- Closes the back of a brewer's column and carries its service connections.
- Datum: x from the centre line, positive to the right seen from the brewer's front; z up from the counter.
- Side walls: inner faces at x ±106.7, from z 13 to 436.
- The head's floor has its underside at z 448. Its side walls have their inner faces at x ±96.2, reach down to z 436 and end 3 mm in front of the column's back. Between z 435 and 436 the column side walls' top flanges occupy everything outside x ±86.5. No gap may stay open under the head.
- Valve door at (55, 95): its rim is 63.4 × 75.4 mm, with 3.5 mm tapping screws 46 mm above and below centre.
- Cord bushing at (−75, 50): round 15.9 mm with two flats 14.3 mm apart.
- Fuse holder at (−45, 105): round 12.7 mm, 12 mm across one flat; it must not turn.
- Mains earth: an M4 stud at (−35, 70) and a 6.3 mm earth tab at (−13, 70), both welded to the panel's inside.
- A tank at about 95 °C stands 21 mm inside, from z 164 up; its heat must get out.
- Hand tugs on cord and hose. 4,000 a year.

Every connection sits in one flat sheet, so this is a laser-cut blank of 0.8 mm stainless 304 with three press-brake bends.

A 14 mm flange along each side lies against the side wall and takes the spot welds. At the top the sheet narrows to 171 mm to pass between the side walls' top flanges, then widens to 191.4 mm and rises to z 448, where a 10 mm flange lies under the head's floor. That closes the gap but for slits at its two ends, 1 to 2.3 mm wide, round the side walls' top flanges and beside the head's side walls. A bead of neutral-cure silicone sealant, run in from the back after welding, fills them and stands the tank's 95 °C.

The door opening is 64 × 76 mm, 0.3 mm clear of the rim all round, with 2.7 mm pilots for its screws. The cord hole has both flats and the fuse hole is a D, so neither fitting turns. The earth stud and the earth tab are bought parts, welded to the panel's inside at (−35, 70) and (−13, 70); they need no holes.

For the tank's heat there are 26 upright slots, 30 × 4 mm, in two rows centred on z 380. Together they open about 30 cm². They lie high on the column, where the warm air collects.

The part in CadQuery (millimetres):

```python
"""Rear panel."""

import cadquery as cq

T, R = 0.8, 1  # stainless sheet, and its inner bend radius
WIDTH = 215
BASE_Z = 13
COLUMN_Z = 436
FLOOR_Z = 448
HEAD_W = 194
RAIL_X = 86.5
LAP = 14
PILOT = 2.7
CORD_AT = (-75, 50)
FUSE_AT = (-45, 105)
FUSE_HOLE = 12.7
FUSE_FLAT = 12  # across the flat of the 1/2 in D hole, which keeps the fuse holder from turning with its cap
DOOR_X = 55
DOOR_Z = 95
DOOR_HOLE = (64, 76)
DOOR_SCREWS = [(0, -46), (0, 46)]
INNER = HEAD_W / 2 - T


def block(width, depth, bottom, top, back=0):
    """A block centred on x, from y = -depth to y = -back."""
    return cq.Workplane("XY", origin=(0, -depth, bottom)).box(
        width, depth - back, top - bottom, centered=(True, False, False)
    )


def wall(x, z):
    """The outer face of the panel, with its origin at (x, z)."""
    return cq.Workplane("XZ", origin=(x, 0, z))


def cord_hole():
    # 5/8 in, with two flats, for a strain relief bushing
    flats = wall(*CORD_AT).rect(20, 14.3).extrude(T)
    return wall(*CORD_AT).circle(15.9 / 2).extrude(T).intersect(flats)


x, wide, low, high = WIDTH / 2 - T, INNER - 0.5, BASE_Z + T + R, COLUMN_Z - T - R

# the sheet with its two side flanges
panel = (
    block(2 * x, LAP, low, high)
    .edges("|Z and >Y")
    .fillet(R + T)
    .cut(block(2 * (x - T), LAP, low, high, back=T).edges("|Z and >Y").fillet(R))
)

# closes the gap under the head; silicone sealant fills the slits at its ends after welding
tongue = block(2 * (RAIL_X - 1), T, high, COLUMN_Z + 1.5)
head = (
    block(2 * wide, 10, COLUMN_Z + 1.5, FLOOR_Z)
    .edges("|X and >Y and >Z")
    .fillet(R + T)
    .cut(
        block(2 * wide, 10, COLUMN_Z + 1.5, FLOOR_Z - T, back=T)
        .edges("|X and >Y and >Z")
        .fillet(R)
    )
)
panel = panel.union(tongue).union(head)

door = wall(DOOR_X, DOOR_Z).rect(*DOOR_HOLE).extrude(T).edges("|Y").fillet(2)
screws = wall(DOOR_X, DOOR_Z).pushPoints(DOOR_SCREWS).circle(PILOT / 2).extrude(T)
fuse = (
    wall(*FUSE_AT)
    .circle(FUSE_HOLE / 2)
    .extrude(T)
    .cut(wall(*FUSE_AT).center(FUSE_FLAT, 0).rect(FUSE_HOLE, FUSE_HOLE).extrude(T))
)
# the tank's heat leaves the column here
vents = wall(0, 380).rarray(12, 40, 13, 2).slot2D(30, 4, 90).extrude(T)

# the earth stud at (-35, 70) and the earth tab at (-13, 70) are bought parts, welded to the inside
result = panel.cut(door).cut(screws).cut(cord_hole()).cut(fuse).cut(vents)
```
